The power switch of a toy aircraft sits on its circuit board, below a clear cover along the spine. A cap must bring the switch within a fingertip's reach.

Heights are from the top of the switch's stem, at rest:
- stem: 3.5 mm in diameter, free for 6.4 mm down to the switch's body;
- cover: underside 0.57 mm above, top 1.77 mm above, both on the stem's axis, and sloping 4° down toward the tail, with a round hole of 6.8 mm over the stem;
- travel: 0.25 mm, at 2.6 N.

People carry the aircraft with a thumb on the spine, and that must not switch it. The cap must not fall out through the hole, even if it comes off the stem. 50,000 a year.

The cap is a small ABS cup pressed on the stem, injection moulded. It is 6 mm across, so it has 0.4 mm of room all round in the hole. Its top is 1.2 mm thick and ends 0.57 mm below the cover's surface, or 0.33 mm at the hole's rear edge, where the cover is lowest: a thumb laid across the spine bridges it, and a fingertip pushed in works it.

The cap is 4 mm high and reaches over the upper 2.8 mm of the stem. Three crush ribs in the bore press on it with 0.08 mm of interference, which is gentler to a moulding's tolerance than a plain tight bore, and a cone at the mouth leads the stem in.

Round the foot runs a flange 7.8 mm across. It can't pass the 6.8 mm hole, so a loose cap stays inside. The mould parts under that flange and is gated there, out of sight.

The part in build123d (millimetres):

```python
"""Button cap. z = 0 is its foot, 2.8 mm below the top of the switch's stem; Z points up."""

from build123d import *

LOW = (Align.CENTER, Align.CENTER, Align.MIN)
WALL = 1.2
RIB_PRESS, RIB_HIGH = 0.08, 0.14  # three crush ribs centre a bore on its shaft: interference on the diameter, and their height
CAP_D = 6
CAP_H = 4
STEM_D = 3.5


def ribbed_bore(d):
    """A bore whose three crush ribs centre it on a shaft of that diameter."""
    crest = (d - RIB_PRESS) / 2
    with BuildSketch() as bore:
        Circle(crest + RIB_HIGH)
        with PolarLocations(crest + 2 * RIB_HIGH, 3):
            Circle(2 * RIB_HIGH, mode=Mode.SUBTRACT)
    return bore.sketch


with BuildPart() as cap:
    Cylinder(CAP_D / 2, CAP_H, align=LOW)
    fillet(cap.edges().sort_by(Axis.Z)[-1], 0.6)
    Cylinder(CAP_D / 2 + 0.9, WALL, align=LOW)  # flange under the spine cover
    extrude(ribbed_bore(STEM_D), CAP_H - WALL, mode=Mode.SUBTRACT)
    Cone(STEM_D / 2 + 0.3, STEM_D / 2 - 0.1, 0.4, align=LOW, mode=Mode.SUBTRACT)

result = cap.part
```
